This is the upright at the right rear corner of a mower's upper frame. It stands on a level steel flange, 32 mm wide, and is welded to it. The flange is folded inward from the top of a 6 mm side plate, with an outside radius of 12 mm, and the post's outer face is flush with the plate's. Heights are from that flange.

At the top it meets a rail of 25 × 30 mm tube, 30 mm deep, which comes down from the front at 10.5° to the horizontal. The rail's top face, carried on, meets the post's rear face at a height of 184 mm. A sheet panel is welded across the rear face. A side panel is fixed to the outer face by two M5 screws, at heights of 78 and 165 mm, both 10 mm ahead of the rear face. There is no access behind them.

If the machine rolls over, this corner may take 1.6 kN sideways at the top. The post lives outdoors. Quantity: 400 a year.

The rail already sets a section, so the post uses the same 25 × 30 × 2 tube in S235, with the 30 mm side fore and aft. The ends then match and weld all round.

As a free-standing cantilever in a roll-over, it sees 1,600 × 189 / 1,440 = 210 MPa at the foot, under the steel's 235, provided that the whole section is welded down. The rail and the rear panel will help.

The foot is cut on a tube laser, to follow the flange and its bend. The top is mitred at (90 − 10.5) / 2 = 39.75° from square, which halves the 100.5° corner between post and rail and closes both tubes without a cap. The rear face keeps the full 184 mm.

A 2 mm wall is too thin for a good M5 thread, and nobody can reach a nut inside. Two 7 mm holes in the outer wall therefore take rivet nuts.

A square foot is not enough. Its outer wall hangs over the flange's bend, 5 to 12 mm clear of the steel, and only the inner 13 mm of the foot touches; that alone has a modulus of about 164 mm³ and would see some 1,800 MPa. The outer wall therefore runs 5 mm further down, which makes the lever 189 mm, and the front and rear walls are cut to the bend's 12 mm radius. Under the outer wall this leaves a groove, 0.4 mm high at the inside and 7 mm at the outside. The weld fills it and is dressed flush with the plate.

The model, in CadQuery:

```python
"""Right rear post. It lies along x, with its foot on the flange at x = 0; its rear face is z = 0, and its outer face looks toward -y. RAIL_Z, the flange's height, and the other places in capitals are the mower's, with z from the ground."""

import math
import cadquery as cq

TUBE_W, TUBE_H, TUBE_WALL, TUBE_R = 25, 30, 2, 3
RIVET_NUT_D = 7
BEND_R = 12  # outside of the flange's bend
FOOT_DROP = 5  # the outer wall runs down to the bend, and leaves a groove for the weld
RAIL_Z = 335
REAR_X = -470
RIDGE_X = -12
RIDGE_Z = 604
REAR_SLOPE = 10.5
REAR_TOP = RIDGE_Z - (RIDGE_X - REAR_X) * math.tan(math.radians(REAR_SLOPE))
REAR_MITRE = (90 - REAR_SLOPE) / 2
PANEL_EDGE = 10  # from a side panel's edge to its screws
PANEL_POST_Z = (500, 413)

start = -FOOT_DROP
end = REAR_TOP - RAIL_Z
outer = [(z - RAIL_Z, -PANEL_EDGE) for z in PANEL_POST_Z]
short = TUBE_H * math.tan(math.radians(REAR_MITRE))

section = cq.Workplane("YZ", origin=(start, 0, -TUBE_H / 2))
bore = (
    section.rect(TUBE_W - 2 * TUBE_WALL, TUBE_H - 2 * TUBE_WALL)
    .extrude(end - start)
    .edges("|X")
    .fillet(TUBE_R - TUBE_WALL)
)
tube = section.rect(TUBE_W, TUBE_H).extrude(end - start).edges("|X").fillet(TUBE_R).cut(bore)

# room for the flange and its bend
flange = (
    cq.Workplane("XY")
    .moveTo(-2 * BEND_R, -TUBE_W / 2)
    .lineTo(-BEND_R, -TUBE_W / 2)
    .tangentArcPoint((BEND_R, BEND_R))
    .lineTo(0, TUBE_W)
    .lineTo(-2 * BEND_R, TUBE_W)
    .close()
    .extrude(2 * TUBE_H, both=True)
)
mitre = (
    cq.Workplane("XZ")
    .polyline([(end, 0), (end - short, -TUBE_H), (end, -TUBE_H)])
    .close()
    .extrude(TUBE_W, both=True)
)
holes = (
    cq.Workplane("XZ", origin=(0, -TUBE_W / 2, 0))
    .pushPoints(outer)
    .circle(RIVET_NUT_D / 2)
    .extrude(-(TUBE_WALL + 1))
)

result = tube.cut(flange).cut(mitre).cut(holes)
```
